A nail clipper's thumb lever: the user swings it half a turn, flips it over its pin and presses.

Datum is the cross pin's axis: a 2 mm m6 dowel, 14 mm long, that the lever must grip. The pin passes through a 4 mm post that ends 2 mm above it. The jaw's flat top face lies 2 mm below the axis and springs upward. The lever must lie flat on it when stowed, and stand by itself at 30 to 45° when flipped. Pressing must push the jaw down 1.8 mm, with at least 12 times the thumb's 40 N; some squeeze with 100 N.

It swings over a case rim 2.8 mm below the axis. Stowed, it may reach 80 mm back and 8 mm up.

A name plate, 7.4 x 12 x 0.3 mm, is glued on the stowed lever's top. Damp use; 200,000 a year.

At 200,000 a year, a zinc die casting gives fork, cam, grip and plate seat in one shot. It is plated against damp.

The flat face and the front facet both lie 2 mm from the pin, so the jaw's spring holds the lever in either position. The facet's 38° sets the raised angle. It rolls into a 4 mm heel that starts 3.7 mm from the pin and works at up to 4.2 mm. With the thumb hollow 58.5 mm out, the gain is 13.9.

The fork is 4.6 mm wide, which leaves cheeks of about 4 mm. Both are reamed in line to 1.98 mm, so they share the pin's load. A 100 N squeeze will mark their inner edges.

The parting is flat, 0.8 mm above the flat face, with 2° of draft both ways. The plate's seat is 0.6 mm deep, so the plate sits below its rim. Nine dots on the pad give grip for swinging.

CAD program (CadQuery, mm):

```python
"""Lever, as stowed: the flat face lies on z = 0, the cross pin's axis runs along x 2 mm above the origin, and the arm points to -y."""

import math

import cadquery as cq

PIN_HOLE = 1.98  # both cheeks are reamed in line, so that both grip the pin and share its load
LEVER_W, LEVER_END, NOSE_W, NOSE_Y, NOSE_R = 13.6, -66.5, 12.7, 2.5, 0.9
FLARE, FLARE_R = (-3.5, -1.4), 4  # from the arm's width to the nose's
FORK_W, FORK_Y, FORK_R = 4.6, -2.85, 2
PIN_H, FACET_ANGLE = 2, 38  # flat face and front facet lie equally far from the pin
LEVER_PARTING, LEVER_DRAFT, LEVER_EDGE_R = 0.8, 2, 0.6
HEEL_ARM, HEEL_R = 3.7, 4  # so far from the pin the facet rolls into the heel, a cam that runs up to the ridge
SIDE_R, BLEND_R = 0.4, 0.3
LEVER_ROWS = [(3, 8.2, 2.4, 0.02, 20, 5.6), (-4, 6.65, 5.4, 0.03, 30, 3.7), (-11, 5.4, 8.5, 0.1, 33, 2.9),
              (-18, 4.8, 9.4, 0.45, 15, 2.3), (-26, 4.5, 9.4, 0.8, 0, 1.9), (-36, 4.2, 9.4, 0.8, 0, 1.7),
              (-46, 3.9, 9.4, 0.75, 0, 1.5), (-57, 3.3, 9.4, 0.6, 0, 1.3), (-67, 2.7, 9.4, 0.45, 0, 1.2)]
BADGE = (7.4, 12, 0.3, 0.25, 2.2)  # width, length, bow of the sides, bow of the ends, corner radius
BADGE_Y, BADGE_PLAY, FRAME_W = -17.3, 0.2, 1.1
FRAME_H = 5.9
FRAME_DEPTH = 0.6
FRAME_DRAFT = 6
PAD_Y, PAD_R, PAD_TIP = -60.1, 5.9, (2.4, 12.3)  # centre and radius of its round end; where its tip begins
PAD_H, PAD_SLOPE, PAD_DRAFT = 3.4, 2.8, 8
DOTS, DOT_D, DOT_H, DOT_PITCH, DOTS_Y = (3, 3), 2.5, 0.5, 3.1, -56.4
THUMB_Y, THUMB_DEPTH, THUMB_RADII = -58.5, 0.5, (20, 18)  # hollow in the face that is up when cutting


def both_sides(points):
    """A closed outline from the points of its +x side."""
    return [*points, *((-x, y) for x, y in reversed(points))]


def cushion(width, length, side_bow, end_bow, radius, grow=0):
    """A rectangle with bowed sides and round corners."""
    x, y = width / 2 + grow, length / 2 + grow
    corner_x, corner_y = x - side_bow, y - end_bow
    outline = (
        cq.Workplane()
        .moveTo(corner_x, -corner_y)
        .threePointArc((x, 0), (corner_x, corner_y))
        .threePointArc((0, y), (-corner_x, corner_y))
        .threePointArc((-x, 0), (-corner_x, -corner_y))
        .threePointArc((0, -y), (corner_x, -corner_y))
        .close()
        .val()
    )
    return outline.fillet2D(radius + grow, outline.Vertices())


def drafted(outline, height, angle):
    """A prism on a level outline, whose sides lean in as they rise."""
    far = outline.offset2D(-height * math.tan(math.radians(angle)))[0]
    return cq.Solid.makeLoft([outline, far.translate(cq.Vector(0, 0, height))], True)


def cast_lever():
    half = LEVER_W / 2
    pad = cq.Location((0, PAD_Y, PAD_H), (1, 0, 0), PAD_SLOPE)
    rim = cq.Location((0, BADGE_Y, FRAME_H))

    # Faceted hump that flows into the crowned arm
    rows = []
    for y, height, top_w, crown, crease, side_h in LEVER_ROWS:
        top_x, top_z, side_x = top_w / 2, height - crown, half + 0.2
        dx, dz = side_x - top_x, side_h - top_z
        heading = -2 * math.atan2(crown, top_x) - math.radians(crease)  # in which the flank leaves the top
        bulge = math.tan((heading - math.atan2(dz, dx)) / 2) / 2
        mid_x, mid_z = top_x + dx / 2 - dz * bulge, top_z + dz / 2 + dx * bulge
        rows.append(
            cq.Workplane("XZ", origin=(0, y, 0))
            .moveTo(-top_x, top_z)
            .threePointArc((0, height), (top_x, top_z))
            .threePointArc((mid_x, mid_z), (side_x, side_h))
            .lineTo(side_x, -1)
            .lineTo(-side_x, -1)
            .lineTo(-side_x, side_h)
            .threePointArc((-mid_x, mid_z), (-top_x, top_z))
            .close()
            .val()
        )
    turn = math.radians(FACET_ANGLE)
    front = (  # front facet and heel
        cq.Workplane("YZ", origin=(0, 0, PIN_H))
        .transformed(rotate=(0, 0, -FACET_ANGLE))
        .moveTo(2 * NOSE_Y, PIN_H)
        .lineTo(-HEEL_ARM, PIN_H)
        .tangentArcPoint((-HEEL_R * math.sin(turn), HEEL_R * (math.cos(turn) - 1)))
        .lineTo(0, LEVER_W)
        .close()
        .extrude(LEVER_W, both=True)
    )
    hump = cq.Workplane(obj=cq.Solid.makeLoft(rows)).cut(front)

    # Forked outline, drafted outwards up to the parting and inwards above it
    plan = (
        cq.Workplane()
        .polyline(both_sides([(half, LEVER_END + half), (half, FLARE[0]), (NOSE_W / 2, FLARE[1]),
                              (NOSE_W / 2, NOSE_Y), (FORK_W / 2, NOSE_Y), (FORK_W / 2, FORK_Y)]))
        .threePointArc((0, LEVER_END), (half, LEVER_END + half))
        .close()
        .val()
    )
    for radius, levels in ((FLARE_R, FLARE), (FORK_R, (FORK_Y,)), (NOSE_R, (NOSE_Y,))):
        plan = plan.fillet2D(radius, [v for v in plan.Vertices() if round(v.Center().y, 6) in levels])
    above = cq.Workplane(obj=drafted(plan, LEVER_ROWS[0][1], LEVER_DRAFT)).cut(
        cq.Workplane().box(2 * LEVER_W, -4 * LEVER_END, 2 * LEVER_PARTING)
    )
    blank = (
        cq.Workplane(obj=drafted(plan, LEVER_PARTING, -LEVER_DRAFT))
        .edges("<Z")
        .fillet(LEVER_EDGE_R)
        .union(above)
    )

    # Round the edges in which the hump meets the sides
    seams = cq.Compound.makeCompound([*hump.edges().vals(), *blank.edges().vals()])
    lever = (
        hump.intersect(blank)
        .edges()
        .filter(lambda e: seams.distance(cq.Vertex.makeVertex(*e.positionAt(0.5).toTuple())) > 1e-3)
        .fillet(SIDE_R)
    )

    # Teardrop pad with nine dots
    teardrop = (
        cq.Workplane()
        .moveTo(-PAD_R, 0)
        .threePointArc((0, -PAD_R), (PAD_R, 0))
        .tangentArcPoint(PAD_TIP, relative=False)
        .tangentArcPoint((-PAD_TIP[0], PAD_TIP[1]), relative=False)
        .tangentArcPoint((-PAD_R, 0), relative=False)
        .close()
        .val()
    )
    lever = (
        lever.union(cq.Workplane(obj=drafted(teardrop, -2, PAD_DRAFT).moved(pad)))
        .faces(cq.selectors.NearestToPointSelector((0, DOTS_Y, PAD_H)))
        .edges()
        .fillet(BLEND_R)
    )
    dome = (DOT_D**2 / 4 + DOT_H**2) / (2 * DOT_H)
    dots = (
        cq.Workplane(cq.Plane(pad * cq.Location((0, DOTS_Y - PAD_Y, DOT_H - dome))))
        .rarray(DOT_PITCH, DOT_PITCH, *DOTS)
        .sphere(dome, combine=False)
    )
    lever = lever.union(dots)

    # Frame and seat of the badge
    frame = drafted(cushion(*BADGE, grow=FRAME_W), -FRAME_H / 2, FRAME_DRAFT).moved(rim)
    seat = cq.Solid.extrudeLinear(cushion(*BADGE, grow=BADGE_PLAY), [], cq.Vector(0, 0, -FRAME_DEPTH)).moved(rim)
    lever = (
        lever.union(cq.Workplane(obj=frame))
        .cut(cq.Workplane(obj=seat))
        .faces("|Z")
        .faces(">Z")
        .edges()
        .fillet(BLEND_R)
    )

    # Hollow for the thumb
    hollow = cq.Solid.makeTorus(*THUMB_RADII).moved(
        cq.Location((0, THUMB_Y, THUMB_DEPTH - sum(THUMB_RADII)), (0, 1, 0), 90)
    )
    return lever.cut(cq.Workplane(obj=hollow))


pin = cq.Workplane("YZ", origin=(0, 0, PIN_H)).circle(PIN_HOLE / 2).extrude(LEVER_W, both=True)

result = cast_lever().cut(pin)
```
